- The face that a robot's welding guns and grippers bolt to.
- Behind it: the last reducer's output, with a 46 mm spigot 5 mm high, six tapped M12 holes on a 74 mm circle, and two holes for 6 mm pins on an 80 mm circle midway between them.
- The tool's face lies 19 mm ahead of the reducer's.
- Round the output stands the reducer's case, 144 mm across. It does not turn with the flange, and its front lies 2 mm behind the output's face.
- Tools use six M10 screws on a 125 mm circle. They must go on one way only and return to the same place.
- A gauge needs a mark on the rim for the axis's zero.
- Tool: 210 kg, mass centre up to 355 mm ahead of the face or 310 mm off the axis. Peak drive torque: 1,025 N m.
- Spatter, and frequent tool changes.
- 400 a year.

Two bolt patterns share a disc 19 mm thick. The inner six M12 screws sink into 13 mm counterbores, so that the tool's face stays clear, and clamp 6 mm of steel. At about 65 kN each, friction holds 6 × 65,000 × 0.15 × 0.037 = 2.2 kN m, twice the peak torque.

The M10 holes are drilled through at 8.5 mm, but their threads end 15 mm deep. The reducer's case stands 2 mm behind the disc: with threads right through, a screw that reached more than 21 mm in would strike it as the axis turns. Here a screw that is too long jams inside the disc. Its head then doesn't clamp the tool, so tool screws must reach no more than 15 mm into the flange, and the robot's manual must say so. That is one and a half diameters, enough in this steel for the screw's full strength. The rim is 142 mm, leaving 3.5 mm outside each thread. Threads that are used this often, so near an edge, are why I choose 42CrMo4.

Two reamed holes on the same circle place the tool. One is 10 mm and the other 8 mm, so it cannot go on half a turn wrong. The spigot fills 5 mm of the 46 mm bore; the rest stays open to the tool. A small notch in the rim marks zero.

The disc is turned, then drilled, tapped and reamed on the mill, and blackened.

The model, in FreeCAD:

```python
"""Tool flange."""

import math
import FreeCAD as App
import Part
from FreeCAD import Vector

HAND_LENGTH = 225
PITCH = {3: 0.5, 4: 0.7, 5: 0.8, 6: 1, 8: 1.25, 10: 1.5, 12: 1.75, 16: 2, 20: 2.5, 24: 3}
TAP_DRILL = {3: 2.5, 4: 3.3, 5: 4.2, 6: 5, 8: 6.8, 10: 8.5, 12: 10.2, 16: 14, 24: 21}
CLEAR = {3: 3.4, 4: 4.5, 5: 5.5, 6: 6.6, 8: 9, 10: 11, 12: 13.5, 16: 17.5, 20: 22}
DOWEL = {6: 16, 10: 24}  # length of a diamond pin


def on(way, z=0):
    """The plane at this height that faces this way."""
    return App.Placement(Vector(0, 0, z), App.Rotation(Vector(1, 0, 0), 180 if way == "-Z" else 0))


def polar(r, angle):
    return r * math.cos(math.radians(angle)), r * math.sin(math.radians(angle))


def ring(r, angles, start=0):
    """Spots on a circle: a number of evenly spaced ones, or those at the angles given."""
    angles = [360 * k / angles for k in range(angles)] if isinstance(angles, int) else angles
    return tuple(polar(r, start + a) for a in angles)


def copies_at(tool, plane, spots):
    return [tool.transformed((plane * App.Placement(Vector(u, v, 0), App.Rotation())).toMatrix()) for u, v in spots]


def rod(d, z0, z1):
    return Part.makeCylinder(d / 2, z1 - z0, Vector(0, 0, z0))


def drill(d, depth):
    """A drill with its tip, down into the plane."""
    tip = 0.6 * d / 2
    return rod(d, -depth, 0.5).fuse(Part.makeCone(0, d / 2, tip, Vector(0, 0, -depth - tip)))


def seat(plane, d, depth, spots):
    """A machined round: its floor lies on the plane, and it is so deep up to its mouth."""
    return copies_at(rod(d, 0, depth + 1), plane, spots)


def tapped(plane, spots, d, depth):
    """Tapped holes; d and depth are the thread's."""
    tool = drill(TAP_DRILL[d], depth + 3 * PITCH[d]).fuse(rod(d, -depth, 0.5))
    return copies_at(tool, plane, spots)


def cleared(plane, spots, screw, depth):
    return copies_at(rod(CLEAR[screw], -depth - 1, 0.5), plane, spots)


def reamed(plane, spots, d, depth):
    return copies_at(drill(d, depth), plane, spots)


def dowel(plane, spots, d):
    """A diamond pin clocks a flange that its spigot centres; half of the pin stands in each side"""
    return reamed(plane, spots, d, DOWEL[d] / 2 + 2)


J6_FACE = -206
J6_CARRIER_BOLTS = ring(37, 6)
FLANGE_R, FLANGE_BORE, FLANGE_THICK = 71, 46, HAND_LENGTH + J6_FACE
FLANGE_WORK = {
    "sinks": seat(on("+Z", z=FLANGE_THICK - 13), 20, 13, J6_CARRIER_BOLTS),
    "bolts": cleared(on("+Z", z=FLANGE_THICK - 13), J6_CARRIER_BOLTS, 12, FLANGE_THICK - 13),
    "tool bolts": tapped(on("+Z", z=FLANGE_THICK), ring(62.5, 6, 30), 10, 15),  # the drill goes through, but the thread ends in the disc and stops a long screw short of the reducer's case
    "tool dowel": reamed(on("+Z", z=FLANGE_THICK), ring(62.5, (0,)), 10, 11),
    "second tool dowel": reamed(on("+Z", z=FLANGE_THICK), ring(62.5, (180,)), 8, 11),
    "dowels": dowel(on("-Z"), ring(40, (30, 210)), 6),
    "zero notch": seat(on("+Z", z=FLANGE_THICK - 8), 5, 8, ring(FLANGE_R, (225,))),
}

# the turned disc, with every outer corner broken
lead = 0.5
part = rod(2 * FLANGE_R, 0, FLANGE_THICK).cut(rod(FLANGE_BORE, -1, FLANGE_THICK + 1))
part = part.makeChamfer(lead, [e for e in part.Edges if isinstance(e.Curve, Part.Circle)])

for cutters in FLANGE_WORK.values():
    part = part.cut(cutters)

result = part
Part.show(result)
```
